A lifting frame straddles the motor of a half-tonne machine. This is its upright, one at each end of the motor; 300 a year. Dimensions are from the motor's axis, x sideways and z up.

- A beam 100 wide and 18 thick butts against the upright's face. Its top is at z 175.5, and it needs 8 mm of height free above the upright for joining.
- The motor's neck, 250 in diameter, passes through.
- The deck lies between z −160 and −175. It has openings from x 132 to 168 on both sides.
- Below the deck, M10 screws at x ±148, z −190 take the load.
- A hood comes down to z −165. Its inner wall is at x 160.5 up to z 138, and from there slopes in at 45° to the roof at z 175.5.

Worst lift: 2,700 N upward from the beam, plus 700 N sideways when the machine hangs tilted. The frame is fitted from above and stays in the wet.

The upright must pass round the neck, inside the hood and through the deck. It is an arch of 10 mm plate, laser-cut in one piece. The opening is 256 wide, 3 clear of the neck. The legs are 30 wide and end at x 158, 2.5 inside the hood. Below the hood's edge they step out to x 163, which centres 30 mm tongues on the screws. Small shoulders rest on the deck.

The crown is 39.5 deep over the neck. Taken as a simple span with the load spread over the beam's width, it sees 1,350 × 123 = 166 N·m, or 64 MPa. The tilted case adds 350 × 190 = 67 N·m in a leg, 44 MPa at the height of the axis. The beam's sag also bends the plate out of plane, which these sums leave out; S355 gives the reserve.

The tongues' lower corners are cut by 6 to find the deck's openings. The cut edges are broken for handling, and the piece is painted, except for the tongues: they are masked, so that no paint creeps under the screws, and greased against rust.

CAD program (FreeCAD, mm):

```python
"""Bail arch. Its origin is on the motor's axis; y is up here (the brief's z), and the plate's thickness runs along z. The tongues step outward below the hood's edge."""

import FreeCAD as App
import Part
from FreeCAD import Vector
from math import hypot

NEAR, FAR = -1, 1
SIDES = (NEAR, FAR)
MOTOR_Z = 583
DECK_T = 15
DECK_TOP = 423
DECK_UNDER = DECK_TOP - DECK_T
FACE_D = 250
BAIL_T = 10
BAIL_W, BAIL_OPENING, BAIL_CORNER, BAIL_WELD = 316, FACE_D + 6, 80, 8
BAIL_SCREW_OUT = 148
BAIL_SCREW_Z = 393
TONGUE_W = 30
TONGUE_IN = BAIL_SCREW_OUT - TONGUE_W / 2
SKIN = 1.5
HOOD_Z = (418, 760)
CLEAR = {5: 5.5, 6: 6.6, 8: 9, 10: 11, 12: 13.5, 16: 17.5}


def chamfered(corners):
    """A closed outline in which each corner (r, z, c) is broken by c."""
    points = []
    for before, here, after in zip(corners[-1:] + corners, corners, corners[1:] + corners[:1]):
        for other in (before, after) if len(here) == 3 else ():
            share = here[2] / hypot(other[0] - here[0], other[1] - here[1])
            points.append((here[0] + share * (other[0] - here[0]), here[1] + share * (other[1] - here[1])))
        if len(here) == 2:
            points.append(here)
    return points


top, shoulder, knee, screw = (z - MOTOR_Z for z in (HOOD_Z[1] - SKIN - BAIL_WELD, DECK_TOP, DECK_UNDER, BAIL_SCREW_Z))
half, out, end = BAIL_W / 2, TONGUE_IN + TONGUE_W, screw - TONGUE_W / 2
leg = chamfered([(TONGUE_IN, shoulder), (TONGUE_IN, end, 6), (out, end, 6), (out, knee), (half, knee + out - half), (half, top - BAIL_CORNER), (half - BAIL_CORNER, top)])

# One closed profile: up the outside of both legs, and back over the round opening
r = BAIL_OPENING / 2
side = [(r, 0), (r, shoulder)] + leg
points = side + [(-x, z) for x, z in reversed(side)]
outside = Part.makePolygon([Vector(x, z, 0) for x, z in points])
opening = Part.Arc(Vector(-r, 0, 0), Vector(0, r, 0), Vector(r, 0, 0)).toShape()
arch = Part.Face(Part.Wire(outside.Edges + [opening])).extrude(Vector(0, 0, BAIL_T))

for way in SIDES:
    arch = arch.cut(Part.makeCylinder(CLEAR[10] / 2, BAIL_T + 2, Vector(way * BAIL_SCREW_OUT, screw, -1)))

result = arch
Part.show(result)
```
